Front shell of a walking toy robot's pelvis. Datum: x from the middle, y forward from the parting plane, z above the floor; mm.
- Hip yoke: front face at y 7. Its round 10 mm trunnions leave sideways at y 0, z 159.
- Through each side also pass a rocker arm 3.6 high (z 171.5, sweeping to y 4.1) and two 1 mm wires (y 9.8, z 159).
- Rear shell: 2.3 mm tapping screws arrive from behind at (±36, z 189.7), seat y 5, tips y 11; and through the yoke at (0, z 163.4), tip y 14.5. The outer two wells have 5.2 mm recesses.
- Waist: a tube that rises out through this shell's top, its front at y 31.3, its sides spreading from x ±25 at z 187 to x ±37 at z 196. 3.75 mm holes at (±18.5, z 183.5), free behind to y 24.
- Thighs swing beyond x ±30.6, up to z 179; below z 146 they come in to x ±19.
- Load: 6 N of upper body onto the trunnions.
- Indoor toy; 100,000 a year.

Everything this shell holds arrives from behind, so I mould it in ABS as an open shell with 2 mm walls that draws straight forward.

Three 5 mm posts take the screws. The outer two end at y 5 and enter the rear shell's recesses, which lines the halves up, and each screw holds over 6 mm. The middle post ends at y 7, on the yoke, so its screw clamps yoke and shells together over 7.5 mm of thread.

Two 3.4 mm pegs reach in to y 25 and hold the waist. Each stands on a web, because it is long for its width.

The side walls are notched for trunnions, rocker and wires. The notch edges lean 5°, so the mould can shut there without a side core. The body stays within x ±29.6 beside the thighs and widens into a belt only above them. Two studs and a shallow cross dress the front.

The model, in CadQuery:

```python
"""Pelvis front."""

import math
import cadquery as cq

X, Y, Z = cq.Vector(1, 0, 0), cq.Vector(0, 1, 0), cq.Vector(0, 0, 1)
FRONT = (X, Z, Y)
WALL = 2.0
DRAFT = 1.2
PIN_DRAFT = 0.7
SHUT_OFF = 5  # the lean of an edge along which cavity and core shut on each other
PILOT_D = 1.85
BOSS_D = 5.0
PEG_D = 3.4
WAIST_ROWS = [(177, 37, 32, 2.6), (200, 38.5, 33, 2.6), (209, 37.3, 32.3, 2.6), (222, 32, 30, 2.6), (238.5, 27.5, 27, 2.6)]
BELT_ROWS = [(174, 54.8, 39.5, 2.5), (190, 50.7, 38.7, 2.5), (207, 46.3, 37.5, 2.5)]
BELT_PLAN = [(28, 178.6), (52.6, 186.1, 3.5), (47.9, 204.7, 3.5), (17.3, 194), (15.3, 190)]
PELVIS_ROWS = [(143, 6, 7, 2.2), (144.5, 12.5, 15, 2.4), (148, 21, 25, 2.8), (154, 28.5, 32.5, 3.3), (161, 29.6, 35, 3.5), (184, 29.6, 36, 3.5)]
PELVIS_PLATE = [(13, 152.5), (17.3, 164), (21.3, 164.5), (21.3, 187)]
PELVIS_PLATE_FACE, PELVIS_STUD, PELVIS_CROSS_Z = 41.5, (15.6, 174.5), 166
BELT_SCREW, PELVIS_SCREW_Z, PELVIS_PEG = (36, 189.7), 163.4, (18.5, 183.5)
HIP_Z = 159
TRUNNION_D = 10
ROCKER_Z = 171.5
LEAD_Y = 9.8
YOKE_CLAMP = (-3.5, 7)


def tan(degrees):
    return math.tan(math.radians(degrees))


def spot(view, u, v, h=0):
    return view[0] * u + view[1] * v + view[2] * h


def both(half):
    """A symmetric outline from its right half."""
    return [*half, *((-c[0], *c[1:]) for c in reversed(half) if c[0])]


def oblong(u0, u1, v0, v1):
    return [(u0, v0), (u1, v0), (u1, v1), (u0, v1)]


def shrunk(corners, inset):
    """The outline with every side moved inward by inset."""
    points = [cq.Vector(*c[:2]) for c in corners]
    sides = [(b - a).normalized() for a, b in zip(points, points[1:] + points[:1])]
    hand = math.copysign(1, sum(a.cross(b).z for a, b in zip(points, points[1:] + points[:1])))
    out = []
    for k, corner in enumerate(corners):
        before, after = sides[k - 1], sides[k]
        point = points[k] + Z.cross(before + after) * (hand * inset / (1 + before.dot(after)))
        convex = math.copysign(1, hand * before.cross(after).z)
        out.append((point.x, point.y, max(corner[2] - convex * inset, 0.3) if corner[2:] and corner[2] else 0))
    return out


def outline(view, corners, h=0):
    """The closed wire of an outline at height h."""
    points = [cq.Vector(*c[:2]) for c in corners]
    bends = []
    for k, corner in enumerate(corners):
        here, radius = points[k], corner[2] if corner[2:] else 0
        if not radius:
            bends.append((here,))
            continue
        back, on = (points[k - 1] - here).normalized(), (points[(k + 1) % len(points)] - here).normalized()
        half = math.acos(max(-1, min(1, back.dot(on)))) / 2
        reach = radius / math.tan(half)
        bends.append((here + back * reach, here + (back + on).normalized() * (radius / math.sin(half) - radius), here + on * reach))
    edges = []
    for bend, following in zip(bends, bends[1:] + bends[:1]):
        if len(bend) == 3:
            edges.append(cq.Edge.makeThreePointArc(*(spot(view, p.x, p.y, h) for p in bend)))
        a, b = bend[-1], following[0]
        if (b - a).Length > 1e-6:
            edges.append(cq.Edge.makeLine(spot(view, a.x, a.y, h), spot(view, b.x, b.y, h)))
    return cq.Wire.assembleEdges(edges)


def tiers(view, corners, levels):
    """A solid through one outline at several levels (height, inset)."""
    return cq.Solid.makeLoft([outline(view, shrunk(corners, inset), h) for h, inset in levels], True)


def block(view, corners, h0, h1, inset=0, draft=DRAFT):
    """A drafted prism: it has its size at h0 and narrows toward h1 (widens, with a negative draft)."""
    return tiers(view, corners, [(h0, inset), (h1, inset + abs(h1 - h0) * tan(draft))])


def peg(view, u, v, d, tip, root, draft=PIN_DRAFT):
    """A round pin that is d across at its tip and widens by draft toward its root."""
    start = spot(view, u, v, tip)
    way = spot(view, u, v, root) - start
    return cq.Solid.makeCone(d / 2, d / 2 + way.Length * tan(draft), way.Length, start, way)


def behind(view, h=0):
    """All that lies behind the parting plane of a half shell."""
    return block(view, oblong(-400, 400, -400, 400), h, h - 120, draft=0)


def section(view, a, b, base, high, n, lean):
    """Half a section from rim point a over its crown to rim point b. n: 2 an ellipse, 3 full, 6 nearly square."""
    start, end = spot(view, *a, base), spot(view, *b, base)
    middle, half, across = (start + end) * 0.5, (end - start).Length / 2, (end - start).normalized()
    rise = (view[2] + lean) * (high - base)
    slant = min(tan(DRAFT) * (high - base), 0.5 * half)
    full = (2 ** (-1 / n) - 0.5) / 0.375
    poles = [(-1, 0), (-1, full), (-full, 1), (full, 1), (1, full), (1, 0)]
    p = [middle + across * (u * (half - slant * h)) + rise * h for u, h in poles]
    curve = cq.Edge.makeSpline(
        [p[0], (p[2] + p[3]) * 0.5, p[5]],
        tangents=[(p[1] - p[0]) * 6, (p[3] - p[2]) * 3, (p[5] - p[4]) * 6],
        parameters=[0, 0.5, 1],
        scale=False,
    )
    return cq.Wire.assembleEdges([curve, cq.Edge.makeLine(end, start)])


def spaced(rows, count):
    """Rows at even steps, on curves that pass through the given ones without overshoot."""
    steps = [math.hypot(b[0] - a[0], max(abs(q - p) for p, q in zip(a[1:4], b[1:4]))) for a, b in zip(rows, rows[1:])]
    rates = [[(q - p) / h for p, q in zip(a, b)] for a, b, h in zip(rows, rows[1:], steps)]
    slopes = [rates[0], *([2 * p * q / (p + q) if p * q > 0 else 0 for p, q in zip(a, b)] for a, b in zip(rates, rates[1:])), rates[-1]]
    starts, out = [0], []
    for step in steps:
        starts.append(starts[-1] + step)
    for i in range(count):
        s = i * starts[-1] / (count - 1)
        k = min(sum(start <= s for start in starts) - 1, len(steps) - 1)
        t, h = (s - starts[k]) / steps[k], steps[k]
        out.append([(1 + 2 * t) * (1 - t) ** 2 * a + t * (1 - t) ** 2 * h * p + t * t * (3 - 2 * t) * b + t * t * (t - 1) * h * q
                    for a, b, p, q in zip(rows[k], rows[k + 1], slopes[k], slopes[k + 1])])
    return out


def hull(view, rows, wall=0, closed=(False, False), count=16):
    """A smooth half body lofted along v through rows (v, u0, u1, crown, n, parting), less a wall (plus, if negative).
    It reaches a little past its parting, and past each open end by half the wall's thickness."""
    fine = spaced([(*row, 0)[:6] for row in rows], 240)
    if wall:
        sign, reach = math.copysign(1, wall), abs(wall)
        v0 = rows[0][0] + (wall if closed[0] else -wall / 2)
        v1 = rows[-1][0] - (wall if closed[1] else -wall / 2)
        moved = []
        for k in range(40):
            v = v0 + (v1 - v0) * (1 - math.cos(k * math.pi / 39)) / 2
            nearest = min(fine, key=lambda r: abs(r[0] - v))
            near = [(r, math.sqrt(max(reach**2 - (r[0] - v) ** 2, 0))) for r in fine if abs(r[0] - v) <= reach + 1e-6] or [(nearest, reach)]
            sizes = [way * sign * min(way * sign * r[i] - gap for r, gap in near) for i, way in ((1, -1), (2, 1), (3, 1))]
            moved.append([v, *sizes, *nearest[4:]])
        fine = moved
    rows, past = spaced(fine, count), 0.8 + 0.2 * wall
    return cq.Solid.makeLoft([section(view, (u0, v), (u1, v), base - past, crown, n, view[1] * (tan(DRAFT) * (1 - 2 * k / (count - 1))))
                              for k, (v, u0, u1, crown, n, base) in enumerate(rows)])


def boss(view, u, v, tip, root=60):
    return peg(view, u, v, BOSS_D, tip, root)


def pilot(view, u, v, mouth, floor):
    """The cored hole in which a tapping screw cuts its thread."""
    return peg(view, u, v, PILOT_D + 0.08, mouth + math.copysign(0.3, mouth - floor), floor, -PIN_DRAFT)


def waist_hull(wall=0):
    return hull(FRONT, [(z, -w, w, deep, n) for z, w, deep, n in WAIST_ROWS], wall, count=10)


def waist_pegs(at, tip, below, outward=-0.8):
    """Two pegs that enter the waist, each braced by a web as far as the waist's wall."""
    x, z = at
    waist = waist_hull(-0.4)
    webs = [block(FRONT, oblong(hand * (x + outward - 0.6), hand * (x + outward + 0.6), z - below, z + 2.2), tip, 58, draft=-PIN_DRAFT).cut(waist) for hand in (1, -1)]
    return [*webs, *(peg(FRONT, hand * x, z, PEG_D, tip, 58) for hand in (1, -1))]


def pelvis_hull(wall=0):
    return hull(FRONT, [(z, -w, w, deep, n) for z, w, deep, n in PELVIS_ROWS], wall, (True, False), 18)


def pelvis_form(wall=0):
    belt = hull(FRONT, [(z, -w, w, deep, n) for z, w, deep, n in BELT_ROWS], wall, count=5)
    belt = belt.intersect(block(FRONT, both(BELT_PLAN), -3, 45, wall))
    plate = tiers(FRONT, both(PELVIS_PLATE), [(22, wall - 0.4), (PELVIS_PLATE_FACE - 1 - wall, wall), (PELVIS_PLATE_FACE - wall, wall + 1)])
    low = PELVIS_PLATE[0][1]
    bevels = [(34, low - 1.5), (PELVIS_PLATE_FACE + 1, low + 7.5), (PELVIS_PLATE_FACE + 1, 181.5), (38.5, 188.5), (0, 200), (0, 140)]
    return belt.fuse(pelvis_hull(wall), plate.intersect(block((Y, Z, X), bevels, -30, 30, wall, 0)))


def pelvis_shell(standing):
    """A hollow half, with the openings for the waist, the hip yoke, the rocker and the legs' leads."""
    r = TRUNNION_D / 2
    cuts = [waist_hull(0.5).intersect(block(FRONT, oblong(-50, 50, 186.5, 215), -3, 45, draft=0))]
    notches = [
        (HIP_Z, r + 0.1 - (r - 0.1) * tan(SHUT_OFF), r - 0.1),  # its leaning sides touch a round bar
        (ROCKER_Z, 2.6, 5.5),
        (HIP_Z, 1.4, LEAD_Y + 2.5),
    ]
    cuts += [block(FRONT, oblong(hand * 22, hand * 34, z - half, z + half), deep, -2, draft=-SHUT_OFF) for z, half, deep in notches for hand in (1, -1)]
    hollow = pelvis_form(WALL).fuse(behind(FRONT), *cuts).cut(*standing, *waist_pegs(PELVIS_PEG, 25, 5, -0.7))
    return pelvis_form().cut(hollow)


posts = [*((hand * BELT_SCREW[0], BELT_SCREW[1], 5) for hand in (1, -1)), (0, PELVIS_SCREW_Z, YOKE_CLAMP[1])]
shell = cq.Workplane(obj=pelvis_shell([boss(FRONT, *post) for post in posts]))
for x, z, tip in posts:
    shell = shell.cut(pilot(FRONT, x, z, tip, tip + 19))
for hand in (1, -1):
    shell = shell.union(cq.Workplane(obj=peg(FRONT, hand * PELVIS_STUD[0], PELVIS_STUD[1], 5.4, PELVIS_PLATE_FACE + 1.2, PELVIS_PLATE_FACE - 0.5, 22)))
for angle in (45, -45):
    shell = shell.cut(
        cq.Workplane("XZ", origin=(0, PELVIS_PLATE_FACE - 0.7, PELVIS_CROSS_Z))
        .slot2D(27, 2.6, angle)
        .extrude(-2)
    )

result = shell
```
